The front shield bolts a servo motor to its machine and carries the shaft's main bearing. Depths run rearward from the mounting face.

- Machine: IEC FF165, pilot 130 j6 about 3.5 mm high, four 12 mm holes on a 165 mm circle.
- Bearing: 72 mm outside, from 11 to 30 mm deep, loaded with 1,200 N radially. A 72 × 2.5 circlip stops it in front. Behind, a 3 mm clamp ring with six M3 screws on an 82 mm circle must press on it.
- A 72 × 8 mm shaft seal may be added from the front later.
- Housing: joint face at 15.5 mm, 128 mm bore, sealed by a 2 mm O-ring; eight M5 screws at (±42.5, ±65.5) and (±65.5, ±42.5).
- The winding starts at 34.5 mm.
- Peak torque 48.6 N m; about 110 °C; 3,000 a year.

One piece has to line up pilot, bearing and housing. I cast it in A356 in a gravity die, which suits a thick bearing boss beside a thin web, and turn the seats.

The flange is 144 mm square and 14 mm thick. Four front recesses leave a 4.5 mm web, with diagonal ribs running out toward the mounting holes, where the load leaves.

One straight 72 mm bore takes seal, circlip and bearing. The circlip groove starts at 8.5 mm, so the 8 mm seal fits ahead of it. The boss ends at 29.7 mm, 0.3 mm short of the bearing's face, so the clamp ring presses on the bearing before it meets the boss.

The rear spigot is 6 mm long. Its groove leaves 1.5 mm for the 2 mm cord, a 25 % squeeze. The M5 heads sit in pockets open to the flange's edge, below the mounting face, with 7 mm of metal under them.

CAD program (CadQuery, mm):

```python
"""Front shield."""

from math import cos, hypot, radians, sin, sqrt, tan

import cadquery as cq

FLANGE, FLANGE_T, FLANGE_R = 144, 14, 12
BOLT_CIRCLE, BOLT_HOLE = 165, 12
PILOT_D, PILOT_H = 130, 3.4
CAST_STOCK, CAST_DRAFT = 1, 2
LAND_Z = 15.5
RECESS_R = 59
RECESS_Z, WEB_Z = 17, 21.5
HUB_R, HUB_H, HUB_STEP_R, HUB_STEP_Z = 41, 3, 46.5, 5.5
RIB_W, RIB_LUG_R = 19, 44
POCKET_R, POCKET_Z, POCKET_BLEND, SPOT_D, SPOT_Z = 7, 7.5, 1.5, 10, 8.5
FRONT_SCREW = (42.5, 65.5)
BOSS_R = 46
RETAINER_PCD = 82
RETAINER_SCREWS = 6
RETAINER_NIP = 0.3
CLIP_T, CLIP_GROOVE_D, CLIP_GROOVE_W = 2.5, 75, 2.65  # DIN 472, 72 x 2.5
SPIGOT_L, SPIGOT_PLAY = 6, 0.08
GROOVE_DEPTH = 1.5
GROOVE_W = 2.8
GROOVE_FROM = 1.5
LEAD_IN = 0.5
HOUSING = 142
LOBE, CORNER_ROOT_R, TOP_EDGE_R, SIDE_EDGE_R = 48.5, 8, 6, 2.5
STATOR_SEAT_D = 128
TAP_DEPTH, TAP_DRILL = 9, 12  # M3
FRONT_BEARING, FRONT_BEARING_Z = (30, 72, 19), 11  # 6306
SEAT_TIGHT = 0.015
CLEARANCE = {3: 3.4, 4: 4.5, 5: 5.5}
TAP_SIZE = {3: 2.5, 4: 3.3, 5: 4.2, 10: 8.5}
FRONT_SCREWS = [(sx * a, sy * b) for a, b in (FRONT_SCREW, FRONT_SCREW[::-1]) for sx in (1, -1) for sy in (1, -1)]
FRONT_SHOULDER_Z = FRONT_BEARING_Z + FRONT_BEARING[2]
BOSS_Z = FRONT_SHOULDER_Z - RETAINER_NIP
RETAINER_HOLES = [360 * k / RETAINER_SCREWS for k in range(RETAINER_SCREWS)]


def polar(radius, angle):
    return radius * cos(radians(angle)), radius * sin(radians(angle))


def slope(angle):
    return tan(radians(angle))


def looking_back(z):
    """A workplane at z from which an extrusion runs toward -Z."""
    return cq.Workplane(cq.Plane(origin=(0, 0, z), xDir=(1, 0, 0), normal=(0, 0, -1)))


def turned(*corners):
    """A body revolved about Z, from the corners of its half section: (radius, z) or (radius, z, fillet)."""
    section = cq.Sketch().polygon([corner[:2] for corner in corners + corners[:1]])
    for x, z, radius in (corner for corner in corners if len(corner) == 3):
        section = section.vertices(cq.selectors.NearestToPointSelector((x, z, 0))).fillet(radius).reset()
    return cq.Workplane("XZ").placeSketch(section).revolve(360, (0, 0, 0), (0, 1, 0))


def ring(inside, outside, z0, z1):
    """A plain ring between two diameters."""
    return turned((inside / 2, z0), (outside / 2, z0), (outside / 2, z1), (inside / 2, z1))


def spigot_cut(diameter, face, length, way, reach):
    """What the lathe takes from round a spigot with an O-ring groove; it stands on z = face and points along way."""
    r, root = (diameter - SPIGOT_PLAY) / 2, diameter / 2 - GROOVE_DEPTH
    steps = [(reach, 0), (r, 0), (r, GROOVE_FROM), (root, GROOVE_FROM), (root, GROOVE_FROM + GROOVE_W), (r, GROOVE_FROM + GROOVE_W),
             (r, length - LEAD_IN), (r - LEAD_IN, length), (r - LEAD_IN, length + 2), (reach, length + 2)]
    return turned(*[(x, face + way * z) for x, z in steps])


def tapped(size, thread, drill):
    """A blind tapped hole down -Z, with its drill's point."""
    core = TAP_SIZE[size] / 2
    return turned((0, 0), (size / 2, 0), (size / 2, -thread), (core, -thread), (core, -drill), (0, -drill - core * slope(20)))


def cross_block(z, height):
    """The square with hollow corners that clears the mounting bolts."""
    plane = cq.Workplane("XY", origin=(0, 0, z))
    cross = plane.rect(HOUSING, 2 * LOBE).extrude(height).union(plane.rect(2 * LOBE, HOUSING).extrude(height))
    for x, y, radius in ((LOBE, LOBE, CORNER_ROOT_R), (LOBE, HOUSING / 2, TOP_EDGE_R), (HOUSING / 2, LOBE, SIDE_EDGE_R)):
        cross = (
            cross.edges("|Z")
            .filter(lambda e: hypot(abs(e.Center().x) - x, abs(e.Center().y) - y) < 0.01)
            .fillet(radius)
        )
    return cross


def screw_pockets():
    """The two pockets of one edge: a straight flank toward the corner, a 45 degree flank toward the middle."""
    x, y = FRONT_SCREW
    edge, lean = FLANGE / 2 + 3, POCKET_R * sqrt(0.5)
    return (
        cq.Workplane("XY", origin=(0, 0, -CAST_STOCK))
        .moveTo(x - lean, y - lean)
        .threePointArc((x, y - POCKET_R), (x + POCKET_R, y))
        .lineTo(x + POCKET_R, edge)
        .lineTo(x - 2 * lean - edge + y, edge)
        .close()
        .extrude(POCKET_Z + CAST_STOCK, taper=CAST_DRAFT)
        .faces(">Z")
        .edges("not >Y")
        .fillet(POCKET_BLEND)
        .mirror("YZ", union=True)
    )


def recess_outline(inset):
    """The outline of one recess between two ribs that lie along X and Y, drawn in by inset all round."""
    w, outside, inside = RIB_W / 2 + inset, RECESS_R - inset, HUB_R + inset
    outer, inner = sqrt(outside**2 - w**2), sqrt(inside**2 - w**2)
    return (
        cq.Sketch()
        .segment((inner, w), (outer, w))
        .arc((outer, w), polar(outside, 45), (w, outer))
        .segment((w, outer), (w, inner))
        .arc((w, inner), polar(inside, 45), (inner, w))
        .assemble()
        .vertices()
        .fillet(2.5 - inset)
        .reset()
    )


def recess():
    """One recess, narrowing with the draft toward its floor."""
    floor = recess_outline(RECESS_Z * slope(CAST_DRAFT)).moved(cq.Location(cq.Vector(0, 0, RECESS_Z)))
    return cq.Workplane("XY").placeSketch(recess_outline(0), floor).loft(ruled=True)


def lugged_hub():
    """The hub, with a lug on each rib."""
    hub = looking_back(0).circle(HUB_R).extrude(HUB_H, taper=CAST_DRAFT)
    reach = looking_back(0).circle(RIB_LUG_R).extrude(HUB_H, taper=CAST_DRAFT)
    rib = looking_back(0).rect(FLANGE, RIB_W - 1).extrude(HUB_H, taper=CAST_DRAFT)
    for angle in (45, -45):
        hub = hub.union(rib.rotate((0, 0, 0), (0, 0, 1), angle).intersect(reach))
    return hub


def front_casting():
    lean, proud, back = slope(CAST_DRAFT), -PILOT_H - CAST_STOCK, LAND_Z + SPIGOT_L + CAST_STOCK
    pilot, spigot = PILOT_D / 2 + CAST_STOCK, STATOR_SEAT_D / 2 + CAST_STOCK
    bore, boss = FRONT_BEARING[1] / 2 - CAST_STOCK, BOSS_Z + CAST_STOCK
    casting = (
        looking_back(FLANGE_T)
        .placeSketch(cq.Sketch().rect(FLANGE, FLANGE).vertices().fillet(FLANGE_R).reset())
        .extrude(FLANGE_T + CAST_STOCK, taper=1)
        .union(cross_block(FLANGE_T, LAND_Z + CAST_STOCK - FLANGE_T))
    )
    pockets = screw_pockets()
    for angle in (0, 90, 180, 270):
        casting = casting.cut(pockets.rotate((0, 0, 0), (0, 0, 1), angle))
    # Pilot ring in front; spigot, web and bearing boss behind
    casting = casting.union(
        turned((pilot + 0.2, -CAST_STOCK), (pilot, proud), (0, proud), (0, boss), (BOSS_R, boss), (BOSS_R + 0.5, WEB_Z, 3),
               (RECESS_R - 1, WEB_Z), (RECESS_R, back), (spigot, back), (spigot + 0.3, FLANGE_T))
    )
    casting = casting.cut(turned((0, proud), (RECESS_R + 0.3, proud), (RECESS_R + 0.1, 0), (0, 0)))
    # Four recesses between the diagonal ribs
    pocket = recess()
    for angle in (45, 135, 225, 315):
        casting = casting.cut(pocket.rotate((0, 0, 0), (0, 0, 1), angle))
    casting = casting.union(
        turned((bore - 1, HUB_STEP_Z), (HUB_STEP_R, HUB_STEP_Z, 0.8), (HUB_STEP_R + (RECESS_Z - HUB_STEP_Z) * lean, RECESS_Z, 2),
               (HUB_STEP_R + 4, RECESS_Z), (HUB_STEP_R + 4, RECESS_Z + 1), (bore - 1, RECESS_Z + 1))
    )
    # Hub, with a lug on each rib
    casting = casting.union(lugged_hub())
    return casting.cut(turned((0, proud), (bore, proud), (bore - 1, boss), (0, boss)))


bore, groove_z = (FRONT_BEARING[1] - SEAT_TIGHT) / 2, FRONT_BEARING_Z - CLIP_T
shield = front_casting()
# Mounting face and pilot
shield = shield.cut(
    turned((FLANGE, 0), (PILOT_D / 2, 0), (PILOT_D / 2, LEAD_IN - PILOT_H), (PILOT_D / 2 - LEAD_IN, -PILOT_H), (RECESS_R - 1, -PILOT_H),
           (RECESS_R - 1, -2 * PILOT_H), (FLANGE, -2 * PILOT_H))
)
# One bore for the optional 30 x 72 x 8 shaft seal, the circlip and the bearing; the groove's spare width lies behind the clip
shield = shield.cut(
    turned((0, -HUB_H), (bore + LEAD_IN, -HUB_H), (bore, LEAD_IN - HUB_H), (bore, groove_z), (CLIP_GROOVE_D / 2, groove_z),
           (CLIP_GROOVE_D / 2, groove_z + CLIP_GROOVE_W), (bore, groove_z + CLIP_GROOVE_W), (bore, BOSS_Z - LEAD_IN), (bore + LEAD_IN, BOSS_Z),
           (RECESS_R - 4, BOSS_Z), (RECESS_R - 4, BOSS_Z + 2), (0, BOSS_Z + 2))
)
shield = shield.cut(spigot_cut(STATOR_SEAT_D, LAND_Z, SPIGOT_L, 1, FLANGE))
shield = shield.cut(ring(2 * RECESS_R - 4, FLANGE, LAND_Z + SPIGOT_L, BOSS_Z))
retainer_hole = tapped(3, TAP_DEPTH, TAP_DRILL)
for angle in RETAINER_HOLES:
    shield = shield.cut(retainer_hole.translate((*polar(RETAINER_PCD / 2, angle), BOSS_Z)))
shield = (
    shield.copyWorkplane(cq.Workplane("XY", origin=(0, 0, BOSS_Z)))
    .polarArray(BOLT_CIRCLE / 2, 45, 360, 4)
    .hole(BOLT_HOLE)
    .pushPoints(FRONT_SCREWS)
    .hole(CLEARANCE[5])
    .cut(cq.Workplane("XY").pushPoints(FRONT_SCREWS).circle(SPOT_D / 2).extrude(SPOT_Z))
)

result = shield
```
